This part closes the top of a jack's gearbox and holds down the upper thrust bearing. It must take up that bearing's play at assembly and then stay put. Heights count from the plane of its top, with the housing's rim at -12.

The housing is 98 mm across. It has an M80x2 thread from -37 to -22 and a plain 81 mm bore from there to the rim, to be sealed with a 77 x 2 O-ring. The bearing's outer ring is 68 mm across and 14.5 mm wide, with its back at -29; leave 60 mm free behind it for 5 mm. A 40 mm hub reaches up to -21. Above it a 32 mm shaft turns up to -5 and needs a 32 x 52 x 7 lip seal. A travelling nut can come down onto the top.

Upward load on the bearing is 45 kN. The air is dusty. We build 2,000 a year, one in each.

The cover has to be adjustable and carry 45 kN, so it screws in. The M80x2 thread engages over 12.5 mm. With half of that length as metal, the shear is 45,000 / (π x 80 x 6.25) = 29 N/mm², low for ductile iron.

Everything is round, so it is turned from cast iron tube. Thread, pilot, O-ring groove and the 67.98 mm bearing seat are cut in one chucking, which keeps them concentric. The groove floor is 77.8 mm across; in the 81 mm bore that leaves 1.6 mm for the 2 mm cord, a 20% squeeze.

The 11 mm flange ends 1 mm above the rim, so the thread sets the bearing and the flange never touches first. Two M5 tapped holes on an 88 mm circle take a pin spanner for turning it. Set screws in the same holes then press on the rim and jam the thread. The seal sits 6 mm below the top, out of the nut's reach.

The part in build123d (millimetres):

```python
"""Cover."""

from collections import namedtuple
from build123d import *

BREAK = 0.5
CHAMFER = 1
SPIGOT_PLAY = 0.04
THRUST_GRIP = 0.02
BODY_D = 98
WORM_Z = 48
WHEEL_W = 18
Taper = namedtuple("Taper", "bore outside width cone_w cup_w rib_d race_d angle")
THRUST_BEARING = Taper(40, 68, 19, 19, 14.5, 54.7, 56.9, 14)  # 32008 X, C 64.7 kN, C0 71 kN: 15 km of lift at full load
THRUST_Z = WHEEL_W / 2 + THRUST_BEARING.width
ABUTMENT_D = 60
CAGE_ROOM = 5
SCREW_SEAL_D = 52
SEAL_W = 7
TOP_Z, COVER_T, SEAL_RECESS = 105, 11, 6
LOCK_M, LOCK_CIRCLE, LOCK_ANGLE = 5, 88, 45
COVER_M = 80
COVER_RELIEF_D = 77
COVER_RELIEF_W = 4
PILOT_D = 81
COVER_PILOT = -20.5
COVER_END = -42
PASSAGE_D = 45
GROOVE_D = 77.8
GROOVE_W = 2.65
GROOVE_TOP = -15.5
COVER_SEAT, SEAL_FLOOR = WORM_Z + THRUST_Z - TOP_Z, -SEAL_RECESS - SEAL_W
LOCK_PLACES = list(PolarLocations(LOCK_CIRCLE / 2, 2, LOCK_ANGLE))


def turned(outline):
    """Revolves a half section of (diameter, z) points about Z."""
    with BuildPart() as body:
        with BuildSketch(Plane.XZ):
            Polygon([(d / 2, z) for d, z in outline], align=None)
        revolve()
    return body.part


COVER_THREAD = [(COVER_RELIEF_D, COVER_END), (COVER_M, COVER_END + 1.5), (COVER_M, COVER_PILOT - COVER_RELIEF_W)]
COVER_RELIEF = [(COVER_RELIEF_D, COVER_PILOT - COVER_RELIEF_W), (COVER_RELIEF_D, COVER_PILOT)]
COVER_GROOVE = [(PILOT_D - SPIGOT_PLAY, GROOVE_TOP - GROOVE_W), (GROOVE_D, GROOVE_TOP - GROOVE_W), (GROOVE_D, GROOVE_TOP), (PILOT_D - SPIGOT_PLAY, GROOVE_TOP)]
COVER_LEAD_IN = [(COVER_M, COVER_PILOT), (PILOT_D - SPIGOT_PLAY, COVER_PILOT + BREAK)]
COVER_FLANGE = [(PILOT_D - SPIGOT_PLAY, -COVER_T), (BODY_D - 2 * BREAK, -COVER_T), (BODY_D, BREAK - COVER_T)]
COVER_RIM = [(BODY_D, -CHAMFER), (BODY_D - 2 * CHAMFER, 0)]
COVER_SEAL_SEAT = [(SCREW_SEAL_D + 2 * BREAK, 0), (SCREW_SEAL_D, -CHAMFER), (SCREW_SEAL_D, SEAL_FLOOR), (PASSAGE_D, SEAL_FLOOR)]
COVER_THRUST_SEAT = [(PASSAGE_D, COVER_SEAT + CAGE_ROOM), (ABUTMENT_D, COVER_SEAT + CAGE_ROOM), (ABUTMENT_D, COVER_SEAT),
                     (THRUST_BEARING.outside - THRUST_GRIP, COVER_SEAT), (THRUST_BEARING.outside - THRUST_GRIP, COVER_END + CHAMFER),
                     (THRUST_BEARING.outside + 2 * BREAK, COVER_END)]

with BuildPart() as cover:
    add(turned(COVER_THREAD + COVER_RELIEF + COVER_LEAD_IN + COVER_GROOVE + COVER_FLANGE + COVER_RIM + COVER_SEAL_SEAT + COVER_THRUST_SEAT))
    # Tapped holes: a pin spanner turns the cover by them, then set screws bear on the housing and jam the thread
    with Locations(LOCK_PLACES):
        Hole(LOCK_M / 2, COVER_T)

result = cover.part
```
